- Takes a motor's torque to the first gear of a reducer: 1.74 Nm at 1,375 rpm, both ways.
- Distances run from the motor's face towards the gear.
- Motor shaft: 14 x 30 mm with a 5 mm key. It must slide in and out, as customers change motors. The motor's spigot takes up the first 2.5 mm.
- Gear: 96 teeth, normal module 0.7, 19.1 degree left-hand helix, profile shift -0.3, at 68.5 to 78.5 mm. Axes 40 mm apart; ratio 8:1.
- Bearings: 25 mm bore at 15.5 to 27.5 mm, and 12 mm bore at 49.5 to 59.5 mm. Nothing can support the pinion beyond them.
- A 25 mm lip seal runs at 4 to 11 mm.
- Oil lubrication, 10,000 hours without service.
- Quantity: 10,000 a year.

An 8:1 ratio on 96 teeth needs a pinion of 12, only 10.7 mm across its tips. That is too small to bore for a 14 mm shaft, so pinion and sleeve are one piece, one behind the other.

Twelve teeth would be undercut, so they are shifted by +0.3. The gear's -0.3 keeps the 40 mm between axes. The teeth are 12 mm long and overlap the gear by 1 mm at each end.

Behind them the neck is 7.5 mm, just under the root diameter, so that the hob can run out. It then rises to the bearing seat. The tooth force is 1.74 / 0.00445 = 390 N along the pitch circle and 390 x tan 20° / cos 19.1° = 150 N away from the gear, together 420 N. At 8.5 mm from the full neck it bends it with 86 MPa, before the thrust's share. 20MnCr5, case-hardened after hobbing, gives hard teeth on a tough core.

The 14.03 mm bore lets the motor shaft slide. At the keyway's corners 2.9 mm of wall is left. The keyway cutter runs out under a 29 mm collar, which also stops the larger bearing.

CAD program (FreeCAD, mm):

```python
"""Pinion sleeve. z runs towards the motor, whose face lies at z = 98.5."""

import math
import FreeCAD as App
import Part
from FreeCAD import Vector

F7 = 0.03  # on the diameter of a hollow input, which takes an IEC j6 shaft
R12, R25 = [(d + 0.01) / 2 for d in (12, 25)]  # bearing journals, m5
B6201 = (12, 32, 10)
SHAFT_71 = (14, 30, 5, 3, 2.3)
GEAR_MODULE = 0.7
PINION_TEETH = 12
HELIX = 19.1
SHIFT = 0.3
GEAR_BACKLASH = 0.05
GEAR_AT = 20
GEAR_WIDE = 10
NOSE_BEARING = 39
SLEEVE_BEARING = 71
SLEEVE_END = 95


def turned(*profile):
    """A closed (r, z) profile revolved about z."""
    points = [Vector(r, 0, z) for r, z in profile]
    face = Part.Face(Part.makePolygon(points + points[:1]))
    return face.revolve(Vector(0, 0, 0), Vector(0, 0, 1), 360)


def rod(*profile):
    """All between the axis and an open (r, z) profile."""
    return turned((0, profile[0][1]), *profile, (0, profile[-1][1]))


def ring(inner, outer, z, long):
    return turned((inner / 2, z), (outer / 2, z), (outer / 2, z + long), (inner / 2, z + long))


def pitch_radius(module, teeth, helix):
    return module * teeth / math.cos(math.radians(helix)) / 2


def gear_lead(module, teeth, helix):
    return math.pi * module * teeth / math.sin(math.radians(helix))


def spline(points):
    curve = Part.BSplineCurve()
    curve.interpolate(points)
    return curve.toShape()


def toothed(module, teeth, helix, wide, shift, backlash):
    """Involute helical teeth from z = 0 to wide; half way up, a tooth lies on +x."""
    r = pitch_radius(module, teeth, helix)
    angle = math.atan(math.tan(math.radians(20)) / math.cos(math.radians(helix)))
    base, root, tip = r * math.cos(angle), r + (shift - 1.25) * module, r + (shift + 1) * module
    half = (math.pi / 2 + 2 * shift * math.tan(math.radians(20))) / teeth - backlash / 2 / r + math.tan(angle) - angle
    lead = gear_lead(module, teeth, helix)
    twist = 360 * wide / lead
    radii = [root + (tip - root) * k / 5 for k in range(6)]
    flank = []
    for s in radii:
        a = math.acos(min(base / s, 1))
        flank.append((s, math.degrees(half - math.tan(a) + a)))

    def polar(s, a):
        a = math.radians(a - twist / 2)
        return Vector(s * math.cos(a), s * math.sin(a), 0)

    tooth = [
        spline([polar(s, -a) for s, a in flank]),
        Part.Arc(polar(tip, -flank[-1][1]), polar(tip, 0), polar(tip, flank[-1][1])).toShape(),
        spline([polar(s, a) for s, a in reversed(flank)]),
        Part.Arc(polar(*flank[0]), polar(root, 180 / teeth), polar(root, 360 / teeth - flank[0][1])).toShape(),
    ]
    section = Part.Wire([edge.rotated(Vector(0, 0, 0), Vector(0, 0, 1), 360 * k / teeth)
                         for k in range(teeth) for edge in tooth])
    path = Part.Wire(Part.makeHelix(lead, wide, r))
    return path.makePipeShell([section], True, True)


def keyway(wide, floor, z, long):
    """A hub's keyway on +x."""
    return Part.makeBox(floor, wide, long, Vector(0, -wide / 2, z))


PINION_FROM, PINION_WIDE = GEAR_AT - 1, GEAR_WIDE + 2
PINION_TIP = pitch_radius(GEAR_MODULE, PINION_TEETH, HELIX) + (1 + SHIFT) * GEAR_MODULE
SLEEVE_PROFILE = [(3.75, PINION_FROM + PINION_WIDE), (3.75, NOSE_BEARING - 5.5), (PINION_TIP, NOSE_BEARING - 0.5), (R12, NOSE_BEARING + 0.5),  # the neck rises as the hob runs out
                  (R12, NOSE_BEARING + B6201[2]), (8.5, NOSE_BEARING + B6201[2]), (8.5, 58), (14.5, 67), (14.5, SLEEVE_BEARING), (R25, SLEEVE_BEARING), (R25, SLEEVE_END - 1.5), (12, SLEEVE_END)]
SLEEVE_FLOOR = 67
SLEEVE_KEYWAY = (SHAFT_71[2], SHAFT_71[0] / 2 + SHAFT_71[4], SLEEVE_FLOOR + 4, SLEEVE_END - SLEEVE_FLOOR - 4)
SLEEVE_RELIEF = (19.6, SLEEVE_FLOOR + 1, 3)  # the keyway cutter runs out here

sleeve = rod(*SLEEVE_PROFILE)
pinion = toothed(GEAR_MODULE, PINION_TEETH, HELIX, PINION_WIDE, SHIFT, GEAR_BACKLASH)
sleeve = sleeve.fuse(pinion.translated(Vector(0, 0, PINION_FROM))).removeSplitter()
r = (SHAFT_71[0] + F7) / 2
sleeve = sleeve.cut(rod((r, SLEEVE_FLOOR), (r, SLEEVE_END - 0.5), (r + 0.5, SLEEVE_END)))
sleeve = sleeve.cut(keyway(*SLEEVE_KEYWAY)).cut(ring(10, *SLEEVE_RELIEF))

result = sleeve.removeSplitter()
Part.show(result)
```
